The outer ankle pivot of a walking robot needs a raised support between the foot's side plate and the shin's bracket, whose face is 12 mm from the plate; four a year. On the pivot axis it holds a steel bush 10 mm across that also passes through the plate, and it carries and centres a needle thrust bearing of 20 × 35 × 4 mm that lies against the bracket, where a rim 35.6 mm inside and 2.5 mm high keeps the outer washer centred when the pivot's 0.5 mm of end play opens, while a ball bearing's 15 mm flange stands out of the bracket by 1 mm and must run free. The plate has holes for four 2.2 mm screws on a 22 mm square, and a proximity switch, whose nose ends 23 mm from the axis and covers heights of 2 to 8 mm above the plate, needs a steel target about 1 mm away; the ankle swings 45° each way under up to 180 N.

The 12 mm gap less the 4 mm thrust bearing puts the bearing's seat 8 mm above the plate. The boss is 40 mm across there, so it backs the whole 35 mm washer.

A raised ring 19.8 mm across centres the thrust bearing. It reaches only 0.4 mm into the 1 mm washer at the bracket, so when the end play opens, the bracket's rim has to hold that washer; the rim stays 1.5 mm above the seat. The ring ends 11.4 mm up, beside the ball bearing's flange, so its inside is opened to 16.4 mm and leaves 0.7 mm all round. The floor inside is at 10 mm, which keeps the bush 1 mm short of the flange.

I print it solid in ABS, flat on the plate's face, because at four a year a mould can't pay. The 10 mm bore is reamed after printing, since the bush centres the boss on the plate. Four blind pilots, 6.5 mm deep, take the screws and stay below the bearing's seat.

For the switch, one side has a flat 19.5 mm from the axis with a pilot for a steel 2.9 mm screw. Its 2.4 mm head ends 1.1 mm from the nose.

CAD program (OpenSCAD, mm):

```openscad
// Ankle boss.

$fn = 96;

PUSH = 0.2;  // clearance of a push fit in a printed piece
ST29_PILOT = 2.3;
ST22_PILOT = 1.7;
PIVOT_GAP = 1;
BUSH_D = 10;

ENCODER_SCREWS = [for (i = [-1, 1], j = [-1, 1]) [i * 11, j * 11]];
BOSS_D = 40;
BOSS_L = 11;
THRUST_BORE = 20;
THRUST_T = 4;
ANKLE_TARGET_Z = 4;

face = BOSS_L - PIVOT_GAP;
pilot = (THRUST_BORE - PUSH) / 2;
seat = BOSS_L + 1 - THRUST_T;
eps = 0.01;

module turned_body() {
    rotate_extrude()
        polygon([
            [BUSH_D / 2, 0],
            [BOSS_D / 2, 0],
            [BOSS_D / 2, seat],
            [pilot, seat],
            [pilot, BOSS_L + 0.4],
            [8.2, BOSS_L + 0.4],
            [8.2, face],
            [BUSH_D / 2, face]
        ]);
}

module encoder_holes() {
    for (p = ENCODER_SCREWS)
        translate([p[0], p[1], -eps])
            cylinder(d = ST22_PILOT, h = 6.5 + eps);
}

module side_flat() {
    translate([-BOSS_D, -BOSS_D, -eps])
        cube([BOSS_D / 2 + 0.5, 2 * BOSS_D, seat + 2 * eps]);
}

module target_hole() {
    translate([-BOSS_D / 2, 0, ANKLE_TARGET_Z])
        rotate([90, 0, 90])
            cylinder(d = ST29_PILOT, h = 11);
}

difference() {
    turned_body();
    encoder_holes();
    side_flat();
    target_hole();
}
```
